Each of a survey boat's two thrusters runs its propeller in a duct, which also joins the motor's support to the boat. 300 ducts a year.

Datum: shaft axis; z = 0 at the duct's mouth, positive forward.
- Propeller: 78 mm across, tips from z -21 to -31. It must come out astern.
- Motor support: four arms at 90 degrees, one pointing up. Their feet end at radius 43.5, are 9 mm wide and reach from z -1 to -13. Each takes an M3 countersunk screw from outside at z -7.5.
- Bracket above: flat face 50 mm over the axis, with four M3 screws on a 19 mm square centred at z -30.
- Load: 71 N of thrust along the axis, either way, and 1 N m of torque, all passing to the bracket.
- The ground is 54 mm below the axis. Always wet, with grit and weed.

At 300 a year this ring repays an injection mould. PA6 with 30% glass is stiff enough to keep a tip gap of 1.2 to 1.4 mm: the bore tapers to an 80 mm throat at z -45, and is 80.4 to 80.8 mm wide round the tips of the 78 mm propeller.

The mouth is wider, at radius 43.6, to take the arms' feet. The bore then narrows to the throat and opens again behind z -45, so both mould halves draw along the axis and the propeller leaves astern. The wall is about 3.5 mm, with a rounded lip, and thins behind the throat to 2 mm at the stern edge.

Four 8 mm bosses, formed by a slide, meet the bracket. Thrust acts 50 mm below them, so each screw of the loaded pair sees 71 x 50 / 19 / 2 = 93 N. The torque adds 1000 / 19 / 2 = 26 N on one side, which makes 120 N on the worst screw. That calls for metal inserts, in holes 6.5 mm deep, and for 1 mm radii at the bosses' roots. The four radial screw holes are drilled and countersunk after moulding, which saves more slides.

The part in CadQuery (millimetres):

```python
"""Nozzle. Moulded: the mouth takes the feet of the base's arms, and narrows to the throat round the propeller, which comes out astern."""

import cadquery as cq

CLEAR = {3: 3.4, 4: 4.5, 5: 5.5}  # ISO 273
SINK = {3: 6.8, 4: 9}  # for ISO 10642
INSERT_D, INSERT_L = 4, 4
NOZZLE_BORE, NOZZLE_WALL, NOZZLE_L, NOZZLE_PAD, THROAT_Z = 80, 3.5, 54, 50, -45
PAD_SCREWS = 19
PAD_MID = -30
PAD_BOSS = 8
ARM_FOOT_L = 13
ARM_TIP_R = 43.5
ARM_SCREW_Z = -7.5
ARMS = [90 * k for k in range(4)]
ARM_HEAD_R = ARM_TIP_R + NOZZLE_WALL
drilled = True

throat, mouth, wall = NOZZLE_BORE / 2, ARM_TIP_R + 0.1, NOZZLE_WALL
inside = [(mouth + 0.2, -wall / 2), (mouth, -ARM_FOOT_L - 0.6), (throat + 0.4, -ARM_FOOT_L - 7), (throat, THROAT_Z), (throat + 1, -NOZZLE_L)]
outside = [(throat + wall - 0.5, -NOZZLE_L), (throat + wall + 0.4, -ARM_FOOT_L - 8), (mouth + wall, -ARM_FOOT_L - 1.6), (mouth + wall + 0.2, -wall / 2)]

pad = cq.Workplane("XZ", origin=(0, NOZZLE_PAD, PAD_MID)).rarray(PAD_SCREWS, PAD_SCREWS, 2, 2)

# four bosses carry it
bosses = pad.circle(PAD_BOSS / 2).extrude(NOZZLE_PAD - throat + 2, taper=-1)
bore = (
    cq.Workplane("XZ")
    .polyline([(0, 0), *[(r + 1, z) for r, z in inside], (0, -NOZZLE_L)])
    .close()
    .revolve(360, (0, 0, 0), (0, 1, 0))
)

profile = cq.Sketch()
points = inside + outside
for start, end in zip(points, points[1:]):
    profile = profile.segment(start, end)
profile = (
    profile.arc(outside[-1], (mouth + 0.2 + wall / 2, 0), inside[0])
    .assemble()
    .vertices(cq.selectors.BoxSelector((0, -ARM_FOOT_L - 9, -1), (100, -ARM_FOOT_L, 1)))
    .fillet(2)
)
duct = cq.Workplane("XZ").placeSketch(profile).revolve(360, (0, 0, 0), (0, 1, 0))

nozzle = bosses.cut(bore).union(duct)
nozzle = nozzle.edges().filter(lambda e: e.geomType() == "BSPLINE").fillet(1)  # the bosses' roots

if drilled:
    hole_r, sink_r = CLEAR[3] / 2, SINK[3] / 2
    screw = (
        cq.Workplane("XZ", origin=(ARM_HEAD_R, 0, ARM_SCREW_Z))
        .polyline([(-6, 0), (-6, hole_r), (hole_r - sink_r, hole_r), (0, sink_r), (6, sink_r), (6, 0)])
        .close()
        .revolve(360, (0, 0, 0), (1, 0, 0))
    )
    for angle in ARMS:
        nozzle = nozzle.cut(screw.rotate((0, 0, 0), (0, 0, 1), angle))

nozzle = nozzle.cut(pad.circle(INSERT_D / 2).extrude(INSERT_L + 2.5, combine=False))

result = nozzle
```
